A pipetting arm needs its right side wall. Four channels slide along its inner face. Datum: the middle of the rails and the arm's axis height.

Two miniature rails, 14 mm wide and 625 long, lie at heights -100 and 37, with M3 holes at ±60, ±180 and ±300. Each must be straight without a gauge. Travel ends need stops at ±312.6, height 47. A 10 mm scale tape runs at height 72.

The wall's rear end, at 326.5, meets a 12 mm plate with M5 threads at -95, -25, 45 and 120, and 4 mm dowels at -70 and 85. Its front end, at -322.5, meets an 8 mm plate with M4 threads at -102, -40 and 8, and dowels at -75 and -22. Dowel spacing varies by 0.1 mm. A sheet cover goes outside, on M3 at 0 and ±270, heights -75 and 125. The wall hangs from its rear end with 57 N m. 100 a year.

The wall is a flat plate that must hold two rails parallel. I laser-cut it from 8 mm 6061, 649 x 257 mm, then drill and ream it in a jig, mill the two dowel slots in the same jig with a 3 mm cutter, since a laser doesn't hold their 4.02 mm width, and anodise it.

Each rail rests on three 3 mm dowels under its lower edge, which set it straight without a milled seat. 3 mm holes at the travel ends take stop pins. Three windows with 20 mm corners lighten the plate between the rails.

Two round holes on two dowels would jam with 0.1 mm of scatter. At each end only the lower dowel has a round 4.02 mm hole. The upper one has a slot 6 mm long, which squares the wall by its flanks.

Friction carries the load, not the dowels. Four M5 screws at 4 kN and 0.15 hold 600 N each; with levers that add up to 285 mm, that is 171 N m against 57.

The model, in FreeCAD:

```python
"""Right arm wall."""

import FreeCAD as App
import Part
from FreeCAD import Vector

RIGHT = Vector(1, 0, 0)
SIDES = (-1, 1)
CLEAR = {2: 2.4, 2.5: 2.9, 3: 3.4, 4: 4.5, 5: 5.5, 6: 6.6, 8: 9, 10: 11}
DOWEL_TIGHT, DOWEL_SLIP = {3: 2.98, 4: 3.98, 6: 5.98}, {3: 3.02, 4: 4.02, 6: 6.05}  # reamed
STOP_PIN_D = 3
DEPTH = 793
POST_D = 50
BEAM_Y = DEPTH - POST_D
CARRIAGE = (200, 12, 210)
RAIL_SEAT = (20, 1)
RAIL_W7 = (14, 5.2, 3, 3.2, 6, 3.5)
BLOCK_W7 = (25, 31.2, 9, 1.9, 10, 19, 3)
BLOCK_15 = (34, 61.4, 28, 4.3, 26, 26, 5)
WALL_T = 8
ARM_FRONT = 55
FRONT_T = 8
BACK_T = 12
X_GAP = BLOCK_15[2] - RAIL_SEAT[1]
ARM_BACK = BEAM_Y - X_GAP - CARRIAGE[1]
ARM_LOW = -118
ARM_HIGH = 139
WALL_BACK_SCREWS, WALL_FRONT_SCREWS = (-95, -25, 45, 120), (-102, -40, 8)
WALL_BACK_DOWELS = (-70, 85)
WALL_FRONT_DOWELS = (-75, -22)
Y_RAIL_DOWELS = (-280, 0, 280)
WALL_SLOT_L = 6  # for the upper dowel of each pair
Y_RAIL_Z = (-100, 37)
Y_RAIL_HOLES = tuple(range(-300, 301, 120))
COVER_SCREWS = [(y, z) for y in (-270, 0, 270) for z in (-75, 125)]
CHANNELS = 8
CHANNEL_PITCH = 9
Y_FIRST = 82
Y_SHARED = 465
Y_TRAVEL = Y_SHARED + (CHANNELS - 1) * CHANNEL_PITCH
Y_MIDDLE = Y_FIRST + (Y_TRAVEL + (CHANNELS - 1) * CHANNEL_PITCH) / 2
Y_STOP_Y = Y_MIDDLE - Y_FIRST + (BLOCK_W7[1] + STOP_PIN_D) / 2
Y_STOPS = [(s * Y_STOP_Y, Y_RAIL_Z[1] + 10) for s in SIDES]


def drill(d, *points):
    """Holes through the wall at the points, given in y and z."""
    return [Part.makeCylinder(d / 2, WALL_T, Vector(0, y, z), RIGHT) for y, z in points]


def rounded(y0, y1, z0, z1, r):
    """A block as thick as the wall, with its four corners rounded."""
    block = Part.makeBox(WALL_T, y1 - y0, z1 - z0, Vector(0, y0, z0))
    return block.makeFillet(r, [e for e in block.Edges if e.BoundBox.XLength > WALL_T / 2])


def slot(length, width, y, z):
    """An upright slot through the wall, length overall."""
    r, h = width / 2, (length - width) / 2
    edges = [
        Part.LineSegment(Vector(0, y + r, z - h), Vector(0, y + r, z + h)),
        Part.Arc(Vector(0, y + r, z + h), Vector(0, y, z + h + r), Vector(0, y - r, z + h)),
        Part.LineSegment(Vector(0, y - r, z + h), Vector(0, y - r, z - h)),
        Part.Arc(Vector(0, y - r, z - h), Vector(0, y, z - h - r), Vector(0, y + r, z - h)),
    ]
    return Part.Face(Part.Wire([e.toShape() for e in edges])).extrude(RIGHT * WALL_T)


Y_RAIL_RESTS = [(y, z - (RAIL_W7[0] + 3) / 2) for y in Y_RAIL_DOWELS for z in Y_RAIL_Z]


def make_right_arm_wall():
    """x = 0 is the face that carries the rails, each on three dowels; y = 0 is the middle of the rails."""
    y0, y1 = ARM_FRONT - Y_MIDDLE, ARM_BACK - Y_MIDDLE
    wall = rounded(y0, y1, ARM_LOW, ARM_HIGH, 2)
    cuts = [rounded(y - 80, y + 80, Y_RAIL_Z[0] + 37, Y_RAIL_Z[1] - 20, 20) for y in (-195, 0, 195)]
    cuts += drill(3, *[(y, z) for y in Y_RAIL_HOLES for z in Y_RAIL_Z], *COVER_SCREWS)
    cuts += drill(STOP_PIN_D, *Y_STOPS)
    cuts += drill(DOWEL_TIGHT[3], *Y_RAIL_RESTS)
    # At each end the lower dowel locates the wall, and the upper one squares it by the flanks of a slot.
    for y, (lower, upper) in ((y1 - BACK_T / 2, WALL_BACK_DOWELS), (y0 + FRONT_T / 2, WALL_FRONT_DOWELS)):
        cuts += drill(DOWEL_SLIP[4], (y, lower))
        cuts.append(slot(WALL_SLOT_L, DOWEL_SLIP[4], y, upper))
    cuts += drill(CLEAR[5], *[(y1 - BACK_T / 2, z) for z in WALL_BACK_SCREWS])
    cuts += drill(CLEAR[4], *[(y0 + FRONT_T / 2, z) for z in WALL_FRONT_SCREWS])
    return wall.cut(cuts)


result = make_right_arm_wall()
Part.show(result)
```
